- Design the roof and the two cable walls of a sealed box that holds a field robot's fuses, relays and power board.
- The box stands on a deck and opens downward. Two 2 mm end plates and a 3 mm rim with a 316 × 246 mm opening complete it. It is 70 mm high and measures 320 × 250 mm over its walls; the rim stands out past them, to 364 × 344 mm.
- Datum: the middle of the roof's outer face.
- Board: 300 × 130 mm, hung under the roof on ten blind M3 standoffs, at 60 mm pitch along the box and ±45 mm across.
- Twenty cables, ten through each long wall at 30 mm pitch. Nineteen need M16 glands (nuts 20 mm across flats) and one an M20 (24 mm), which sits in the wall on the robot's right, 45 mm ahead of the middle.
- A pressure vent with an M16 thread.
- Dust, rain and washing; the robot's canopy covers the box from above. The box warms and cools daily.
- Quantity: 100 a year.

Water is the main risk, so I want few seams and none along the top edges where the cables enter. One sheet folded into a U makes the roof and both cable walls. Only the ends and the rim are left to weld.

5052-H32 folds without cracking and welds tight. At 2 mm it is stiff enough for gland nuts and takes the clinched standoffs. The U is 316 mm long, which leaves 2 mm for each end plate, and 67 mm high, which leaves 3 mm for the rim.

The gland holes, 16.3 and 20.3 mm, lie 23 mm below the roof. There an M20 nut's corner still clears the bend by 5 mm, and at 30 mm pitch the nuts stay more than 4 mm apart. The vent's hole is in the roof, 95 mm off the middle and so clear of the board's edge at 65 mm. All holes are cut in the flat sheet, before folding.

The part in CadQuery (millimetres):

```python
"""Power box. The roof and both gland walls, built lying on the roof, with x to the robot's rear and y to its left; ends and rim are welded on all round."""

import cadquery as cq

BOX_L = 320
BOX_W = 250
BOX_H = 70
BOX_T = 2
BOX_RIM_T = 3
GLAND_Z = 23
VENT_D, VENT_AT = 16, (0, 95)  # an M16 x 1.5 membrane vent in the box's roof, sheltered by the canopy
POWER_BOARD_SCREWS = [(x, y) for x in (-120, -60, 0, 60, 120) for y in (45, -45)]
LANE_PITCH = 30
LANES = {1: ["tracker", "light", "rear wheel", "battery", "charger", "stop", "front wheel", "swing", "strike", "computer"],
         -1: ["brake", "light", "rear wheel", "battery", "stop", "reset", "isolator", "front wheel", "swing", "strike"]}
CAN_PAIR = ("yellow 0.5 mm2", "green 0.5 mm2")
CABLES = {  # kind, diameter, amps, colours of the cores
    "wheel": ("5x1.0 robot cable, CAN pair twisted", 7.7, 4.5, ("red", "black", "yellow", "green", "grey")),
    "swing": ("4x1.0 robot cable, CAN pair twisted", 7, 5.5, ("red", "black", "yellow", "green")),
    "strike": ("4x1.0 robot cable, CAN pair twisted", 7, 8, ("red", "black", "yellow", "green")),
    "computer": ("4x0.5 cable, CAN pair twisted", 5.7, 1, ("red", "black", "yellow", "green")),
    "stop": ("4x0.5 cable", 5.7, 0.3, ("brown", "white", "blue", "black")),
    "reset": ("2x0.5 cable", 5.7, 0.1, ("brown", "white")),
    "light": ("2x0.5 cable", 5.7, 0.7, ("brown", "blue")),
    "battery": ("2x4 + 2x0.5 cable, CAN pair twisted", 9.8, 18, ("red", "black", *CAN_PAIR)),
    "isolator": ("6x4 cable", 13.7, 18, ("orange", "violet", "grey", "red", "white", "brown")),
    "tracker": ("2x1.5 + 2x0.5 cable, CAN pair twisted", 7.7, 8, ("red", "black", *CAN_PAIR)),
    "charger": ("2x1.5 cable", 7, 5, ("red", "black")),
    "brake": ("4x1.5 silicone cable", 8, 6, ("red", "black", "brown", "white")),  # to the robot's braking resistor: 10 A in bursts, 6 A rms
    "laminate": ("2x1.5 cable", 7, 8, ("red", "black")),
}


def lane_x(side, name):
    return (LANES[side].index(name) - (len(LANES[side]) - 1) / 2) * LANE_PITCH


def cable_of(name):
    return CABLES[name.split()[-1]]


def gland_size(cable):
    return 16 if cable < 10 else 20


half, top = BOX_W / 2, BOX_H - BOX_RIM_T
length = BOX_L - 2 * BOX_T

inside = (
    cq.Workplane("XY", origin=(0, 0, BOX_T))
    .box(length, BOX_W - 2 * BOX_T, top - BOX_T, centered=(True, True, False))
    .edges("|X and <Z")
    .fillet(BOX_T)
)
part = (
    cq.Workplane("XY")
    .box(length, BOX_W, top, centered=(True, True, False))
    .edges("|X and <Z")
    .fillet(2 * BOX_T)
    .cut(inside)
)

for side, names in LANES.items():
    for name in names:
        gland = (
            cq.Workplane("XZ", origin=(-lane_x(side, name), side * half, GLAND_Z))
            .circle(gland_size(cable_of(name)[1]) / 2 + 0.15)
            .extrude(1.5 * BOX_T, both=True)
        )
        part = part.cut(gland)

result = (
    part.copyWorkplane(cq.Workplane("XY", origin=(0, 0, BOX_T)))
    .pushPoints(POWER_BOARD_SCREWS)
    .hole(4.2)
    .pushPoints([VENT_AT])
    .hole(VENT_D + 0.3)
)
```
